This door closes the right half of a front opening, 1240 wide and 1880 high, before pumps and acid baths. Places count from its lower edge and its vertical centreline. A tinted PVC pane, 532 × 704 × 4 mm with 33 mm corner radii, is centred 1443 mm up. A key latch with four flats, 20 mm across, sits at 1827 on the centreline, and a pocket pull with a body of 89.6 × 45.6, upright, at 962 and 251 to the left. Stiffeners 25 mm square are welded behind both long edges, and hinge blocks behind the right corners. Fumes and splashes reach its back. The yearly number is 24.

PVC resists the fumes and lets stiffeners and hinge blocks be welded on without screws. The door is routed from 8 mm sheet, 616 × 1874, which leaves 3 mm to the surround at the hinge side, head and foot.

The window opening is 516 × 688. From behind, a rebate of 533 × 705 is cut 4 mm deep, so the pane drops in with half a millimetre of room, lies flush and bears on 8 mm of lip. Splashes find no ledge, and the pane cannot be pushed out to the front. Beside the rebate 41 mm of sheet remain, enough for the 25 mm stiffeners, without which so tall a sheet would bow.

The latch hole has four flats, 20.2 mm across, which keep the latch from turning with its key. The pull's cut-out is upright, near the free edge, where a hand has the longest lever. All cuts are made from the back in one setting.

The model, in CadQuery:

```python
"""Right door, seen from the front: y counts from the floor, 173 below the door's lower edge, and z = 0 is its back."""

import cadquery as cq

PLINTH_Z = 170
HEADER_Z = 2050
PULL_CUTOUT = (90, 46)
LATCH_HOLE = (20.2, 20.2, 7)
DOOR = (616, 1874)
DOOR_T = 8
DOOR_Z, DOOR_LATCH_Z, DOOR_PULL_Z, DOOR_PULL_IN = (PLINTH_Z + HEADER_Z) / 2, 2000, 1135, 57
WINDOW, WINDOW_Z, WINDOW_R, WINDOW_LAP, PANE_T = (516, 688), 1616, 25, 8, 4


def pad(w, h, r, zs, at=(0, 0)):
    """A boss or pocket with round corners, between two heights."""
    return (
        cq.Workplane("XY", origin=(*at, min(zs)))
        .rect(w, h)
        .extrude(abs(zs[1] - zs[0]))
        .edges("|Z")
        .fillet(r)
    )


side = 1

pull = (-side * (DOOR[0] / 2 - DOOR_PULL_IN), DOOR_PULL_Z)
door = (
    cq.Workplane("XY", origin=(0, DOOR_Z, 0))
    .rect(*DOOR)
    .extrude(DOOR_T)
    .cut(pad(*LATCH_HOLE, (0, DOOR_T), (0, DOOR_LATCH_Z)))
    .cut(pad(*PULL_CUTOUT[::-1], 6, (0, DOOR_T), pull))
    .cut(pad(*WINDOW, WINDOW_R, (0, DOOR_T), (0, WINDOW_Z)))
    .cut(pad(WINDOW[0] + 2 * WINDOW_LAP + 1, WINDOW[1] + 2 * WINDOW_LAP + 1, WINDOW_R + WINDOW_LAP, (0, PANE_T), (0, WINDOW_Z)))  # rebate
)

result = door
```
